The middle storey of a robot's open head: it carries a lidar that looks out below it, and joins jaw, roof and face.

Datum: the lidar's mounting face, on the neck's axis; y runs backward.
- Lidar: 265 g, 65 mm square, centred at y = 5. Its body stands 30 mm up; its dome, 50 mm across, hangs 30 mm down. Four M3 threads on a 54 mm square.
- Jaw: four pillars end 40 mm below the datum, near (±63, -30) and (±57, 57). The joint is permanent.
- Roof: its rim starts 44 mm up; two 8 mm posts reach down to the datum, screwed from below at (±46, 30).
- Face: meets this part at y = -36; two lugs, 8 mm wide, reach back over it at the datum, screwed from below at (±50, -28).
- Two 3 mm leads climb the rear pillars; their plugs, up to 16 mm across, must pass upward.
- Lidar and camera give off 9.5 W inside.
- The head is 150 mm wide and reaches 75 mm back.
- 60 a year.

The lidar decides the form: a shelf with an opening for the dome, a wall round the lidar's body above, and as little as possible below. I make it as one piece in laser-sintered PA12, painted, since shelf, wall and pillars would otherwise be several glued parts.

The shelf is 3 mm thick with a 51 mm hole for the dome and 3.4 mm holes for the lidar, roof and face screws, all driven from below. The wall above is 2.4 mm. Under the shelf only four pillars remain, and they are glued to the jaw's.

The rear pillars have grooves 4.4 mm wide on their inner side, which hide the leads. Beside them two 16.5 mm holes let the plugs through the shelf.

For the heat, each side wall has 18 upright slots, 1.6 mm wide and nearly 14 mm long, level with the lidar's body.

CAD program (build123d, mm):

```python
"""Head brow. The lidar's mounting face, the brief's datum, is at z = 546; z points up."""

import math
from bisect import bisect
from collections import namedtuple
from functools import cache
from itertools import accumulate
from build123d import *

WALL = 2.4
Thread = namedtuple("Thread", "pitch clear head sink")  # sink: the counterbore's diameter
THREAD = {2: Thread(0.4, 2.4, 3.8, 4.4), 2.5: Thread(0.45, 2.9, 4.5, 5.2), 3: Thread(0.5, 3.4, 5.5, 6.2), 4: Thread(0.7, 4.5, 7, 7.8),
          5: Thread(0.8, 5.5, 8.5, 9.3), 6: Thread(1, 6.6, 10, 10.8), 8: Thread(1.25, 9, 13, 14), 10: Thread(1.5, 11, 16, 17)}
ADD, CUT, KEEP = Mode.ADD, Mode.SUBTRACT, Mode.INTERSECT
FAR = 700  # beyond any piece


def sin(degrees):
    return math.sin(math.radians(degrees))


def cos(degrees):
    return math.cos(math.radians(degrees))


def polar(radius, angle, about=(0, 0)):
    return about[0] + radius * cos(angle), about[1] + radius * sin(angle)


def both(spots):
    """The spots and their mirror images across the first coordinate."""
    return [(side * u, *rest) for u, *rest in spots for side in (1, -1)]


def mirrored(half):
    """A whole outline from its right half, listed from the bottom up."""
    return [*half, *((-u, *rest) for u, *rest in reversed(half) if u)]


def outline(corners):
    """A face through corners (u, v) or (u, v, radius)."""
    points, runs = [Vector(c[0], c[1]) for c in corners], []
    for k, here in enumerate(points):
        radius = corners[k][2] if len(corners[k]) > 2 else 0
        back, on = (points[k - 1] - here).normalized(), (points[(k + 1) % len(points)] - here).normalized()
        half = back.get_angle(on) / 2
        reach = radius * cos(half) / sin(half)
        runs.append((here + back * reach, here + (back + on).normalized() * (radius / sin(half) - radius), here + on * reach) if radius else (here,))
    return _face(runs)


def belt(circles):
    """The face inside a belt laid anticlockwise round circles (u, v, radius); a negative radius presses it in from outside."""
    normals = []
    for (u0, v0, r0), (u1, v1, r1) in zip(circles, [*circles[1:], circles[0]]):
        normals.append(math.degrees(math.atan2(v1 - v0, u1 - u0) - math.acos((r0 - r1) / math.hypot(u1 - u0, v1 - v0))))
    runs = []
    for k, (u, v, r) in enumerate(circles):
        sweep = (normals[k] - normals[k - 1]) % 360 - (360 if r < 0 else 0)
        runs.append(tuple(Vector(*polar(r, normals[k - 1] + sweep * f, (u, v))) for f in ((0, 0.5, 1) if r else (0,))))
    return _face(runs)


def _face(runs):
    edges = []
    for run, following in zip(runs, [*runs[1:], runs[0]]):
        if len(run) == 3:
            edges.append(Edge.make_three_point_arc(*run))
        if (following[0] - run[-1]).length > 1e-6:
            edges.append(Edge.make_line(run[-1], following[0]))
    return Face(Wire(edges))


def disc(diameter, at=(0, 0)):
    return Face(Wire.make_circle(diameter / 2, Plane((*at, 0))))


def rect(u0, u1, v0, v1, radius=0):
    return outline([(u0, v0, radius), (u1, v0, radius), (u1, v1, radius), (u0, v1, radius)])


def slot(a, b, width):
    return belt([(*a, width / 2), (*b, width / 2)])


ACROSS = {"x": Plane.YZ, "y": Plane.XZ, "z": Plane.XY}
ALONG = {"x": Vector(1, 0, 0), "y": Vector(0, 1, 0), "z": Vector(0, 0, 1)}


def laid(axis, shape, level):
    return Pos(ALONG[axis] * level) * (ACROSS[axis].location * shape)


def prism(axis, face, start=-FAR, end=FAR):
    return Solid.extrude(laid(axis, face, start), ALONG[axis] * (end - start))


def pad(axis, faces, start=-FAR, end=FAR, mode=ADD):
    """Extrudes one sketch or several between two levels of an axis."""
    add([prism(axis, face, start, end) for face in (faces if isinstance(faces, list) else [faces])], mode=mode)


def pocket(axis, faces, start=-FAR, end=FAR):
    pad(axis, faces, start, end, CUT)


def spun(corners, axis="z"):
    """A profile (radius, height) revolved about an axis."""
    solid = Solid.revolve(Plane.XZ.location * outline(corners), 360, Axis.Z)
    return {"x": Rot(0, 90, 0), "y": Rot(-90, 0, 0), "z": Rot(0, 0, 0)}[axis] * solid


def oval(u0, u1, v0, v1, n, count=20):
    """A closed curve in that box; n is 2 for an ellipse, 6 for nearly a rectangle."""
    a, b = (u1 - u0) / 2, (v1 - v0) / 2
    turns = [360 * (k + 1.5) / count for k in range(count)]
    reach = [(abs(cos(t)) ** n + abs(sin(t)) ** n) ** (-1 / n) for t in turns]
    points = [Vector(u0 + a + a * r * cos(t), v0 + b + b * r * sin(t)) for t, r in zip(turns, reach)]
    return Wire([Edge.make_spline(points, periodic=True, parameters=list(range(count + 1)))])


def even(rows, count):
    """Rows at even steps, on curves that pass through the given ones and never overshoot them."""
    steps = [math.hypot(b[0] - a[0], max(abs(v - u) for u, v in zip(a[1:5], b[1:5]))) for a, b in zip(rows, rows[1:])]
    rates = [[(v - u) / h for u, v in zip(a, b)] for a, b, h in zip(rows, rows[1:], steps)]
    slopes = [rates[0], *([2 * p * q / (p + q) if p * q > 0 else 0 for p, q in zip(a, b)] for a, b in zip(rates, rates[1:])), rates[-1]]
    run, out = [0, *accumulate(steps)], []
    for i in range(count):
        s = run[-1] * i / (count - 1)
        k = min(bisect(run, s) - 1, len(steps) - 1)
        t, h = (s - run[k]) / steps[k], steps[k]
        out.append([(1 + 2 * t) * (1 - t) ** 2 * a + t * (1 - t) ** 2 * h * p + t * t * (3 - 2 * t) * b + t * t * (t - 1) * h * q
                    for a, b, p, q in zip(rows[k], rows[k + 1], slopes[k], slopes[k + 1])])
    return out


def lofted(axis, rows, wall=0, ends=(0, 0), count=10):
    """A smooth body through rows (level, u0, u1, v0, v1, n). With a wall it is the room inside; ends move its first and last level inward."""
    def lean(k, i):
        a, b = rows[max(k - 1, 0)], rows[min(k + 1, len(rows) - 1)]
        return min(math.hypot(1, (b[i] - a[i]) / (b[0] - a[0])), 3)
    inner = [[r[0], *(r[i] + wall * lean(k, i) * (1 if i % 2 else -1) for i in range(1, 5)), r[5]] for k, r in enumerate(rows)]
    inner[0][0] += ends[0]
    inner[-1][0] -= ends[1]
    points = 4 * min(round(max(r[5] for r in rows)) + 2, 9)
    return Solid.make_loft([laid(axis, oval(*r[1:], points), r[0]) for r in even(inner, count)])


def flared(axis, first, start, second, end):
    """A ruled body from one sketch to another."""
    return Solid.make_loft([laid(axis, first.outer_wire(), start), laid(axis, second.outer_wire(), end)], ruled=True)


def half_space(axis, side, level=0):
    return prism(axis, rect(-FAR, FAR, -FAR, FAR), level, side * FAR)


HEAD = [(432, -26, 26, -36, 26, 2.2), (438, -42, 42, -57, 44, 2.6), (452, -56, 56, -68, 58, 3.2), (478, -66, 66, -69, 68, 4), (510, -72, 72, -66, 73, 4.6), (545, -75, 75, -68, 75, 4.6),
        (570, -74, 74, -72, 69, 4.4), (588, -68, 68, -69, 58, 3.6), (601, -56, 56, -59, 43, 3), (609, -36, 36, -42, 25, 2.6), (612, -14, 14, -18, 8, 2.2)]
NECK_SEAM, NECK_R = 410, 29.5


@cache
def head_body(wall=0):
    return lofted("z", HEAD[:-1] if wall else HEAD, wall, (wall, wall / 2), count=18)


def rectangle_of(half, at=(0, 0)):
    return [(at[0] + i * half[0], at[1] + j * half[1]) for i, j in ((1, 1), (-1, 1), (-1, -1), (1, -1))]


JAW_FLOOR = 452
CEILING = (543, 546)
PILLAR_SEAM = 506
CROWN_SEAM = 590
FACE_SEAM = -36
FACE_WINDOW = [(50, JAW_FLOOR - 2, 42), (57, CEILING[0] - 3, 18)]
SIDE_WINDOW = [(-28, JAW_FLOOR + 3, 8), (42, JAW_FLOOR + 3, 16), (53, CEILING[0] - 1, 8), (-19, CEILING[0] - 1, 8)]
MASK, MASK_Y, MASK_RISE = [(50, 439, 44), (80, 545, 90), (62, 596, 26)], -44, 1.5  # the raised frame of the face
BACK_WINDOW = [(42, JAW_FLOOR + 3, 24), (53, CEILING[0] - 3, 14)]
LIDAR_Y = 5
LIDAR_HOLES = (27, 27)
CROWN_SCREWS, FACE_SCREWS = both([(46, 30)]), both([(50, -28)])
PILLAR_WAY, PILLAR_FOOT, PILLAR_HEAD = polar(1, 44), (61, JAW_FLOOR - 5), (81, 530)
PLUG_HOLE, PLUG_HOLE_R = 16.5, 64  # passes the moulded plugs of camera and lidar through the shelf


@cache
def head_frame():
    with BuildPart() as frame:
        add(head_body())
        add(prism("y", outline(mirrored(MASK)), -FAR, MASK_Y) & head_body(-MASK_RISE))
        add(spun([(0, NECK_SEAM), (NECK_R, NECK_SEAM), (NECK_R + 0.5, 432, 12), (NECK_R + 14, 441), (0, 441)]))
        pocket("y", outline(mirrored(FACE_WINDOW)), -FAR, FACE_SEAM + 4)
        bevel = [(u + 5, v + (4 if v > 500 else -5), r + 4) for u, v, r in FACE_WINDOW]
        add(flared("y", outline(mirrored([(u - 1, v + (-1 if v > 500 else 1), r - 1) for u, v, r in FACE_WINDOW])), -56, outline(mirrored(bevel)), -73), mode=CUT)
        pocket("x", outline(SIDE_WINDOW))
        pocket("y", outline(mirrored(BACK_WINDOW)), 0, FAR)
        add(flared("z", rect(-45, 45, -48, 46, 18), JAW_FLOOR, rect(-62, 62, -52, 59, 22), CEILING[0]), mode=CUT)
        add(head_body(WALL) & half_space("z", 1, CEILING[1]), mode=CUT)
    return frame.part


def head_cable_ways():
    """Grooves on the inner side of the back pillars"""
    across = Plane((0, 0, 0), x_dir=(*PILLAR_WAY, 0), z_dir=(PILLAR_WAY[1], -PILLAR_WAY[0], 0))
    groove = across.location * prism("z", outline([(0, 436), (9, 436), (14, JAW_FLOOR - 5, 4), (*PILLAR_FOOT, 10), PILLAR_HEAD, (PILLAR_HEAD[0], CEILING[1] + 1), (PILLAR_HEAD[0] - 12, CEILING[1] + 1), (PILLAR_HEAD[0] - 12, 520), (0, 520)]), -2.2, 2.2)
    for way_up in (groove, groove.mirror(Plane.YZ)):
        add(way_up, mode=CUT)


@cache
def make_head_brow():
    with BuildPart() as brow:
        add(head_frame())
        pad("x", rect(FACE_SEAM, FAR, PILLAR_SEAM, CROWN_SEAM), mode=KEEP)
        for side in (1, -1):
            pocket("x", [slot((y, 559), (y - 1, 571), 1.6) for y in range(-22, 48, 4)], side * 55, side * FAR)
        pocket("z", disc(51, (0, LIDAR_Y)), 530, 550)
        pocket("z", [disc(PLUG_HOLE, spot) for spot in both([(PLUG_HOLE_R * PILLAR_WAY[0], PLUG_HOLE_R * PILLAR_WAY[1])])], CEILING[0] - 1, CEILING[1] + 1)
        head_cable_ways()
        pocket("z", [disc(THREAD[3].clear, spot) for spot in rectangle_of(LIDAR_HOLES, (0, LIDAR_Y)) + CROWN_SCREWS + FACE_SCREWS], CEILING[0] - 1, 550)
    return brow.part


result = make_head_brow()
```
